- Carries the moving end of a small energy chain beside a travelling part holder.
- Datum: the holder's vertical side face and its lower edge. The face is 28 mm high, with two M4 threads 18 mm above that edge, 14 mm apart along the travel.
- Chain end: 36 x 20 mm foot, its centre 63 mm out from the face, resting on the bracket. Two M4 screws come from above, 26 mm apart, in line away from the face.
- Load: 20 N at the chain end, up or down, reversing with each trip.
- The holder gets warm, and there is no access from below to hold nuts.
- 20 a year.

A simple angle reaches from the side face to the chain. It is laser-cut from 3 mm S235 and bent once. The leg is 26 mm high and stays within the 28 mm face. The foot is 84 mm long, which puts the whole chain end on metal with 3 mm beyond it.

At 26 mm wide, the foot sees 20 x 63 = 1,260 N mm at the bend. Over 26 x 3² / 6 = 39 mm³ that is 32 MPa. When the chain pushes up, the leg sees about 50 MPa across its two screw holes, where 17 mm of width is left. Both are low enough for a load that reverses with each trip.

The leg has two 4.5 mm clearance holes. The foot's two holes are tapped M4 in the sheet itself, about four turns of thread, so nobody needs to hold a nut underneath. Steel doesn't soften beside the warm holder as a printed bracket could. Zinc plating protects it and leaves the threads usable.

The part in build123d (millimetres):

```python
"""Chain bracket."""

from build123d import *

DOWN = (0, 0, -1)
RIGHT = (1, 0, 0)
CLEARANCE = {3: 3.4, 4: 4.5, 5: 5.5, 6: 6.6, 8: 9}
NEST = (224, 170, 28)
CHAIN_X = -175
CHAIN_HOLES = (-13, 13)
CHAIN_BRACKET, CHAIN_BRACKET_HOLES = (26, 84, 26, 3), [(v, 18) for v in (-7, 7)]
HANGING = (Align.CENTER, Align.CENTER, Align.MAX)
CUT = Mode.SUBTRACT


def facing(way, points):
    return [Location(Plane(origin=point, z_dir=way)) for point in points]


def hole(way, points, d, depth):
    """Holes in the face that looks toward way."""
    with Locations(*facing(way, points)):
        Cylinder(d / 2, depth, align=HANGING, mode=CUT)


def angle_bracket(width, foot, height, thick):
    """Bent sheet with its outer corner on the y axis: the foot points to -x, the leg to +z."""
    with BuildSketch(Plane.XZ) as section:
        with Locations((-foot, height)):
            RectangleRounded(2 * foot, 2 * height, 2 * thick)
            RectangleRounded(2 * (foot - thick), 2 * (height - thick), thick, mode=CUT)
            Rectangle(foot, height, align=(Align.MIN, Align.MAX), mode=Mode.INTERSECT)
    extrude(section.sketch, amount=width / 2, both=True)


_, _, _, thick = CHAIN_BRACKET
with BuildPart() as piece:
    angle_bracket(*CHAIN_BRACKET)
    hole(DOWN, [(CHAIN_X + NEST[0] / 2 + u, 0, 0) for u in CHAIN_HOLES], 4, thick)
    hole(RIGHT, [(0, v, z) for v, z in CHAIN_BRACKET_HOLES], CLEARANCE[4], thick)

result = piece.part
```
